A panel jack hooks its hole's lower edge with a fixed lug; this part holds the upper edge and lets go under a finger, below 20 N. Measure from the centre of the jack's face, y rearward and z up, in mm.

The sheet fills y 8.5 to 10, with its edge at z 11.3. It arrives from the front and must push the latch down by itself. In service the latch sees a 25 N pull, the sheet pressing forward on it.

It mounts from the rear on the zinc body: a slot 8.8 wide, z 8.0 to 9.1, runs through a boss at y 14.1 to 17.5 whose top is at z 9.8. A ridge in front of the boss, from y 12.8, is at z 8.8; ahead of that the body's top is z 8. Hinge claws stand at x ±5.2 and beyond. A cover begins at y 19.6; it hinges at y 15.3, z 9.0, and swings 125 degrees up and forward, until it lies on the latch. No tools or loose fasteners at assembly. Indoors, -10 to +50 °C, 1,000,000 a year.

The hook has to yield by more than a millimetre on a short arm, again and again, which calls for acetal, injection moulded.

The hook's top is at z 12.5, 1.2 above the sheet's edge, and a 45 degree ramp in front lets the sheet press it down. The arms' own top is at z 11.5, so the seated sheet keeps them bent down by 0.2. That takes up the play in the hole, and leaves about 0.9 of the hook to hold. Its holding face leans slightly so that it comes square as a pull bends the arms. An opening 4.8 wide leaves two arms, each 2.6 wide and 1.1 thick at the front. In tension they see 25 / (2 x 2.6 x 1.1) = 4.4 MPa. The sheet bears on the hook about 1.1 above the arms' middle, so the same pull also bends them: 25 x 1.1 / (2 x 2.6 x 1.1 x 1.1 / 6) = 26 MPa. Together that is about 30 MPa, under half of acetal's yield stress of some 65 MPa at room temperature, and a strain of about 30 / 2800 = 1.1%. Pressing the hook clear of the sheet asks more: it bends the arms by 1.2 at 8.3 from where they bear on the boss, and behind the pads they are 1.3 thick, so they strain by roughly 1.5 x 1.3 x 1.2 / (8.3 x 8.3) = 3.4%. That bending governs, not the pull. It is near the top of the 2 to 4% usually allowed for acetal snaps in frequent use, so moulded latches have yet to be pressed and released repeatedly to prove it.

A tongue 8.6 wide slides into the slot. Two pads ride over the boss and drop 0.45 below its top, which locks the latch in without a fastener. The same pads land on the ridge as the hook clears the sheet, and so limit the bend. The arms bear on the boss at y 16.6, so the foot can't rock. At 10 wide it passes between the claws, and the 1.5 round on its rear top corner clears the cover's swing.

The model, in FreeCAD:

```python
"""Panel latch."""

import math

import FreeCAD as App
import Part
from FreeCAD import Vector

DRAFT = 0.5
EDGE_R = 0.2
CORNER_R = 0.4
PLAY = 0.1
NOSE_H = 16
HOOK_Y = 8.3
COLLAR_Y = 17.5
BOSS_Y = 14.1
BOSS_Z = 9.8
LATCH_W, LATCH_Y, LATCH_END, LATCH_R = 10, 6.2, 19.1, 1.5
ARM_Z, ARM_T, ARM_ROOT = 11.5, 1.1, 1.3
CREST_Y, HOOK_Z, TIP_Z, TIP_BEVEL = 7.9, 12.5, 10.8, 0.3  # sprung keystone hook, with a 45 degree ramp for the panel's edge
HOOK_RAKE = 0.1  # its face stays square to the panel as a pull bends the arms
FULCRUM_Y = 16.6  # the arms bear on the boss here, so that the foot can't rock
PAD_START, PAD_Y, PAD_Z = 11.1, 12.9, 9.35  # the pads snap down before the boss, and stop the latch on the ridge
PAD_PLAY = 0.25  # which the pads take up as they swing down
OPENING_W, OPENING_Y = 4.8, 9.5
TONGUE_W, TONGUE_T = 8.6, 1.1  # slides into a slot of the boss

X_AXIS = Vector(1, 0, 0)


def opening_core():
    """The opening between the latch's arms, down to its tongue."""
    core = Part.makeBox(
        OPENING_W, LATCH_END, HOOK_Z,
        Vector(-OPENING_W / 2, OPENING_Y, NOSE_H / 2 + TONGUE_T),
    )
    uprights = [e for e in core.Edges if abs(e.tangentAt(e.FirstParameter).z) > 0.9]
    return core.makeFillet(CORNER_R, uprights)


def drafted(corners, width, rounds={}):
    """Extrude a counterclockwise (y, z) profile along X with draft; rounds maps corners to radii."""
    inset = width * math.tan(math.radians(DRAFT))
    rise = X_AXIS * width
    sides, arrivals, departures = [], [], []
    for i, corner in enumerate(corners):
        point = Vector(0, *corner)
        before = (point - Vector(0, *corners[i - 1])).normalize()
        after = (Vector(0, *corners[(i + 1) % len(corners)]) - point).normalize()
        # inward normals of the two sides that meet here
        n1, n2 = X_AXIS.cross(before), X_AXIS.cross(after)
        mitre = (n1 + n2) * (1 / (1 + n1.dot(n2)))
        if corner in rounds:
            # the radius is negative in an inside corner, where it grows with the draft
            turn = math.copysign(1, before.cross(after).x)
            r = turn * rounds[corner]
            centre = point + mitre * r
            start = (centre - n1 * r, centre - n1 * (r - inset) + rise)
            end = (centre - n2 * r, centre - n2 * (r - inset) + rise)
            angle = math.degrees(before.getAngle(after))
            sides.append(Part.makeLine(*start).revolve(centre, X_AXIS * turn, angle))
        else:
            start = end = (point, point + mitre * inset + rise)
        arrivals.append(start)
        departures.append(end)

    for i in range(len(corners)):
        a, b = departures[i - 1]
        c, d = arrivals[i]
        sides.append(Part.Face(Part.makePolygon([a, c, d, b, a])))

    caps = []
    for x in (0, width):
        rim = [e for side in sides for e in side.Edges if abs(e.CenterOfMass.x - x) < 1e-5]
        caps.append(Part.Face(Part.Wire(Part.sortEdges(rim)[0])))
    return Part.Solid(Part.Shell(sides + caps))


deck, under, root = NOSE_H / 2, ARM_Z - ARM_T, ARM_Z - ARM_ROOT
foot, catch = COLLAR_Y + PLAY / 2, BOSS_Y - PAD_PLAY
bear = BOSS_Z + PLAY / 2

# the hook and the pads run on into the arm, up to these heights
hook_lap, pad_lap = ARM_Z - 0.3, ARM_Z - 0.6
hook_lap_y = HOOK_Y - HOOK_RAKE * (HOOK_Z - hook_lap) / (HOOK_Z - ARM_Z)
pad_lap_y = PAD_START - (pad_lap - under) * (PAD_Y - PAD_START) / (under - PAD_Z)
arm_lap_z = bear + (root - bear) * (FULCRUM_Y - CREST_Y) / (FULCRUM_Y - catch)

# arm and foot
arm = drafted(
    [
        (CREST_Y, ARM_Z), (CREST_Y, arm_lap_z), (FULCRUM_Y, bear), (foot, root),
        (foot, deck), (LATCH_END, deck), (LATCH_END, ARM_Z),
    ],
    LATCH_W / 2,
    {(LATCH_END, ARM_Z): LATCH_R, (foot, root): CORNER_R - PLAY},
)

hook = drafted(
    [
        (LATCH_Y, TIP_Z), (LATCH_Y + TIP_BEVEL, under), (PAD_Y, under), (PAD_Y, hook_lap),
        (hook_lap_y, hook_lap), (HOOK_Y, HOOK_Z), (CREST_Y, HOOK_Z),
    ],
    LATCH_W / 2,
)

pad = drafted(
    [(pad_lap_y, pad_lap), (PAD_Y, PAD_Z), (catch, PAD_Z), (catch, pad_lap)],
    LATCH_W / 2,
)

tongue_y, tongue_top = BOSS_Y + PLAY, deck + TONGUE_T
tongue = drafted(
    [
        (tongue_y + TIP_BEVEL, deck), (foot + PLAY, deck), (foot + PLAY, tongue_top),
        (tongue_y + TIP_BEVEL, tongue_top), (tongue_y, tongue_top - TIP_BEVEL), (tongue_y, deck + TIP_BEVEL),
    ],
    TONGUE_W / 2,
)

half = arm.fuse(hook).fuse(pad).removeSplitter()
end_face = max(half.Faces, key=lambda face: face.CenterOfMass.x)
half = half.makeFillet(EDGE_R, end_face.Edges)
half = half.fuse(tongue).removeSplitter()

latch = half.fuse(half.mirror(Vector(0, 0, 0), X_AXIS)).removeSplitter()
latch = latch.cut(opening_core()).removeSplitter()

result = latch
Part.show(result)
```
